This piece carries a robot's lift servo, the lift's second pivot and the battery; 500 a year. Datum: the servo's output axis, at the ears' seat. x runs rearward, y towards the lift links, z up, in mm.

- Servo: case 22.8 × 12.4, from x −6.1 to 16.7, 16 deep behind the seat; M3 × 8 ear bolts at x −9 and 19.6.
- Two cross beams at x −16 and 24, tops at z −6.5, with upward channels 6 wide. M3 × 25 bolts at y −6.3 end 8 below the tops.
- Pivot: M3 × 45 bolt at x 34.3, z 7; an 8 mm spacer goes between this piece and the link's face at y 19.7. With the arm blocked, the link pulls with 42 N at y 20.7.
- Pouch cell, 31.5 × 20 × 6, slid in from the links' side and strapped with a cable tie, 2.5 × 1. Its two leads, 1.3 thick, leave the front end at y −0.8 and 1.2, 4.1 above the cell's underside.
- Circuit board above, underside at z 19.5. Pins hang 1.4 below it in rows at y −5.7 and −11.9. It needs support there when plugs are pushed in.

With the arm blocked, servo and pivot together tilt the piece with 0.8 N m.

One of these per robot doesn't pay for a mould, so I print it in PETG, on its back; the servo's bay, the cell's pocket and the pivot's boss then stand upright.

It is a bridge between the cross beams, 12.6 mm thick, so that the bolts run down its middle. Their length sets the height: 25 less 8 is 17 mm. Feet 5.6 mm wide drop into the channels and place the bridge; bolts and beam tops take the tilt, 800/40 = 20 N at each beam. The bay is open below and has 0.25 mm round the case.

The pivot's boss, 9 mm across, reaches out to y 11.4, which leaves the bolt 9.3 mm of overhang: 42 × 9.3 = 391 N mm, about 290 MPa in an M3 core, which a class 8.8 bolt bears.

A shelf above the servo bears the whole cell. A roof 1.2 mm thick keeps the pins off the pouch, with 1.2 mm over the cell for its strap and swelling. On the roof a ridge rises between the rows of pins to 0.3 mm below the board.

The model, in build123d:

```python
"""Servo bracket. A bridge from cross beam to cross beam. x and y are the brief's x and z; z runs from the ears' seat away from the links, against the brief's y. The constants for places count from the robot's own origin, where the brief's datum lies at 51, -13.7, 33; but SERVO_MID and EAR_X count forward from the servo's axis, against the brief's x."""

import math
from build123d import *

BEAM_L, BEAM_W, WALL = 90, 10, 2
M3_HOLE = 3.2
M3_CORE = 2.5
TAB_PITCH = 10  # from the wheels' axles up to the middle of the robot's side rails
SPACER_S = 4
SPACER_L = 8
STANDOFF_H = 8
STANDOFF_SEAT = 2  # a spacer under each of the circuit board's standoffs
PRINT_PLAY = 0.3
TYRE_D = 43
AXLE_Z = TYRE_D / 2
RAIL_Y = (BEAM_L - BEAM_W) / 2
RAIL_Z = AXLE_Z + TAB_PITCH
CROSS_Z, DECK_Z = RAIL_Z - BEAM_W, RAIL_Z + BEAM_W  # middles of the cross beams and of the beam that carries the circuit board
CROSS_X = (35, 75)
STANDOFF_X = (25, 85)
SERVO_L = 22.8
SERVO_W = 12.4
SERVO_AXIS = 6.1
SERVO_MID = SERVO_AXIS - SERVO_L / 2
EAR_SPAN = 28.6
EAR_X = (SERVO_MID - EAR_SPAN / 2, SERVO_MID + EAR_SPAN / 2)
SERVO_ROOM = 0.25  # round the case in a printed window
HORN_TOP = 15.7
CRANK_X, CRANK_Z, LINK_Y = 51, 33, 7
HINGE_SPAN = 35
ARM_SLOPE = 11.5
LIFT_SERVO_Y = LINK_Y - WALL / 2 - SPACER_S - HORN_TOP
CRADLE_Y, CRADLE_H, CRADLE_END = -20, 17, 5  # servo bracket: its bolts' place, its height, and its length beyond them
CRADLE_W, CRADLE_Z = 2 * (LIFT_SERVO_Y - CRADLE_Y), CROSS_Z + BEAM_W / 2
CRADLE_FOOT_W, CRADLE_FOOT_H = 5.6, 1.5  # feet in the cross beams' channels
PIVOT_BOSS_D = 9
PIVOT_BOSS_Y = LINK_Y - WALL / 2 - SPACER_L - PRINT_PLAY
LEAD_IN = 0.4


def polar(radius, degrees, about=(0, 0)):
    return about[0] + radius * math.cos(math.radians(degrees)), about[1] + radius * math.sin(math.radians(degrees))


BOARD_HOLES = (STANDOFF_X[1] - STANDOFF_X[0], 20)
BOARD_AT = (sum(STANDOFF_X) / 2, BOARD_HOLES[1] / 2 - RAIL_Y, DECK_Z + WALL / 2 + STANDOFF_SEAT + STANDOFF_H)
CELL_T = 6
TRAY_L, TRAY_W, TRAY_T = 32.2, 20.4, 2.2  # a shelf on the servo bracket bears the whole cell
TRAY_WALL, TRAY_SILL = 0.9, 3.4  # a wall between the cell and the bolt head at each end; the leads pass over the front one
TRAY_X, TRAY_UNDER = sum(CROSS_X) / 2, CRANK_Z + SERVO_W / 2 + SERVO_ROOM
CELL_Z = TRAY_UNDER + TRAY_T
ROOF_W, ROOF_T, ROOF_GAP = 10, 1.2, 1.2  # a roof keeps the board's pins off the pouch; the gap takes the tie and the cell's swelling
PROP_Y, PROP_W = -22.5, 1.6  # a ridge on the roof, between the two rows of pins, bears the board when a plug is pushed in
CELL_TIE_X, TIE_GROOVE = 53.5, (3.5, 1.2)  # the tie passes under the shelf
DOWN = (Align.CENTER, Align.CENTER, Align.MAX)

front, rear = CROSS_X[0] - CRADLE_END - CRANK_X, CROSS_X[1] + CRADLE_END - CRANK_X
low = CRADLE_Z - CRANK_Z
pivot, reach = polar(HINGE_SPAN, ARM_SLOPE), PIVOT_BOSS_Y - LIFT_SERVO_Y
with BuildPart() as bracket:
    with BuildSketch():
        Polygon((front, low), (rear, low), polar(PIVOT_BOSS_D / 2, -35, pivot), (pivot[0], low + CRADLE_H), (front, low + CRADLE_H), align=None)
        with Locations(pivot):
            Circle(PIVOT_BOSS_D / 2)
        with Locations(*[(x - CRANK_X, low) for x in CROSS_X]):
            Trapezoid(CRADLE_FOOT_W, CRADLE_FOOT_H, 80, align=(Align.CENTER, Align.MIN), rotation=180)
        with Locations((-SERVO_MID, SERVO_W / 2 + SERVO_ROOM)):  # the servo's bay, open below
            Rectangle(SERVO_L + 2 * SERVO_ROOM, CRADLE_H, align=(Align.CENTER, Align.MAX), mode=Mode.SUBTRACT)
    extrude(amount=CRADLE_W)
    with Locations((TRAY_X - CRANK_X, TRAY_UNDER - CRANK_Z, CRADLE_W)):
        Box(TRAY_L + 2 * TRAY_WALL, TRAY_T + CELL_T, TRAY_W, align=(Align.CENTER, Align.MIN, Align.MAX))
    with Locations((TRAY_X - CRANK_X, CELL_Z + TRAY_SILL - CRANK_Z, CRADLE_W)):
        Box(TRAY_L, CELL_T, TRAY_W, align=(Align.MAX, Align.MIN, Align.MAX), mode=Mode.SUBTRACT)
    with BuildSketch(Plane((TRAY_X - CRANK_X, -CRANK_Z, LIFT_SERVO_Y), (0, 0, -1), (1, 0, 0))):  # roof and ridge, in the robot's y and z; the ridge's ramp prints without support
        back, roof, top = LIFT_SERVO_Y - CRADLE_W, CELL_Z + CELL_T + ROOF_GAP + ROOF_T, BOARD_AT[2] - PRINT_PLAY
        Polygon((back, CELL_Z), (back + ROOF_W, CELL_Z), (back + ROOF_W, roof), (PROP_Y + PROP_W, roof), (PROP_Y + PROP_W, top), (PROP_Y, top),
                (PROP_Y - top + roof, roof), (back, roof), align=None)
    extrude(amount=TRAY_L / 2 + TRAY_WALL, both=True)
    with Locations((TRAY_X - CRANK_X, CELL_Z - CRANK_Z, CRADLE_W)):  # the cell's pocket, open to both sides
        Box(TRAY_L, CELL_T + ROOF_GAP, TRAY_W, align=(Align.CENTER, Align.MIN, Align.MAX), mode=Mode.SUBTRACT)
    with Locations((CELL_TIE_X - CRANK_X, TRAY_UNDER - CRANK_Z, CRADLE_W)):
        Box(*TIE_GROOVE, TRAY_W, align=(Align.CENTER, Align.MIN, Align.MAX), mode=Mode.SUBTRACT)
    with Locations(pivot):
        Cylinder(PIVOT_BOSS_D / 2, reach, align=DOWN)
    chamfer(bracket.faces().sort_by(Axis.Z)[0].edges(), LEAD_IN)
    with Locations((*pivot, CRADLE_W)):
        CounterSinkHole(M3_HOLE / 2, M3_HOLE / 2 + LEAD_IN, counter_sink_angle=90)
    with Locations(*[(-x, 0) for x in EAR_X]):
        Hole(M3_CORE / 2)
    with Locations(*[Location((x - CRANK_X, low + CRADLE_H, CRADLE_W / 2), (-90, 0, 0)) for x in CROSS_X]):
        CounterSinkHole(M3_HOLE / 2 + 0.1, M3_HOLE / 2 + LEAD_IN, counter_sink_angle=90)

result = bracket.part
```
